Each of an aircraft's two main rotors wants a streamlined nose over its hub, so four are made a year. It stands on an aluminium plate in front of the blades, which need no openings. From the plate's shoulder, 92 mm across, a spigot 85 mm across rises 8 mm; halfway up, three M3 threads point outward, 120° apart. The motor behind is also 92 mm across, and the nose should carry on its line. The rotor turns at up to 5,400 rpm, outdoors, in air at up to 36 m/s. The nose comes off whenever blades are changed, and must go back running true.

It has to run true and weigh little. The spigot centres it: a bore of 85.3 mm slips over 8 mm of aluminium, and three countersunk M3 screws hold it without standing in the airflow.

At 5,400 rpm the rim moves at 26 m/s. In nylon, with a density of 1,000 kg/m³, that causes a hoop stress of about 26² x 1,000 = 0.7 MPa. PA12 is therefore strong enough, and a print needs no spinning tool for four pieces a year.

The outside starts at 92 mm and runs in a smooth curve to 10 mm across, 97 mm ahead; there it steps in by 0.8 mm, and a small cone ends in the tip at 104 mm. At the mouth the wall is about 3.4 mm, thick enough for the screws' countersinks. Ahead of the spigot it thins to about 1.7 mm, and some 70 mm from the shoulder to about 1.3 mm, which still prints well. The last 11 mm are solid, because the tip takes the knocks. The open base lets the powder out.

The model, in FreeCAD:

```python
"""Spinner."""

import math
import FreeCAD as App
import Part
from FreeCAD import Vector


def sin(a):
    return math.sin(math.radians(a))


def cos(a):
    return math.cos(math.radians(a))


Z = Vector(0, 0, 1)
CLEAR = {2: 2.4, 2.2: 2.6, 2.9: 3.3, 3: 3.4, 4: 4.5, 5: 5.5}
BOND = 0.15  # play between bore and spigot, on the radius; it takes up the scatter of the print
SKIN = 1.6
BACK_SPIGOT_D = 85
BACK_SPIGOT_L = 8
SPINNER, SPINNER_TIP = [(46, 0), (42, 24), (32, 52), (16, 81), (5, 97)], 104  # radius, length


def rod(at, along, d, length):
    return Part.makeCylinder(d / 2, length, at, along)


def countersunk(at, along, d, depth):
    """For an ISO 10642 screw whose head lies at that point."""
    return [rod(at, along, CLEAR[d], depth), Part.makeCone(1.12 * d, d / 2, 0.62 * d, at, along)]


def radial(angle):
    return Vector(cos(angle), sin(angle), 0)


def spline(*points):
    curve = Part.BSplineCurve()
    curve.interpolate([Vector(x, 0, z) for x, z in points])
    return [curve.toShape()]


def polyline(*points):
    return Part.makePolygon([Vector(x, 0, z) for x, z in points]).Edges


SPINNER_SCREWS = (60, 180, 300)
SPINNER_SCREW_R = SPINNER[0][0] - 0.8

bore, (r, z) = BACK_SPIGOT_D / 2 + BOND, SPINNER[-1]
profile = spline(*SPINNER)
profile += polyline((r, z), (r - 0.8, z), (r - 0.8, z + 0.5), (0.5, SPINNER_TIP), (0, SPINNER_TIP), (0, z - 4), (r - 0.2, z - 4))
profile += spline((r - 0.2, z - 4), *[(a - SKIN * 1.1, b) for a, b in SPINNER[-2:0:-1]], (bore, BACK_SPIGOT_L + 5))
profile += polyline((bore, BACK_SPIGOT_L + 5), (bore, 0), SPINNER[0])
spinner = Part.Face(Part.Wire(profile)).revolve(Vector(0, 0, 0), Z, 360)

for a in SPINNER_SCREWS:
    at = radial(a) * SPINNER_SCREW_R + Z * (BACK_SPIGOT_L / 2)
    for tool in [*countersunk(at, -radial(a), 3, 5), rod(at, radial(a), 6.72, 2)]:
        spinner = spinner.cut(tool)

result = spinner
Part.show(result)
```
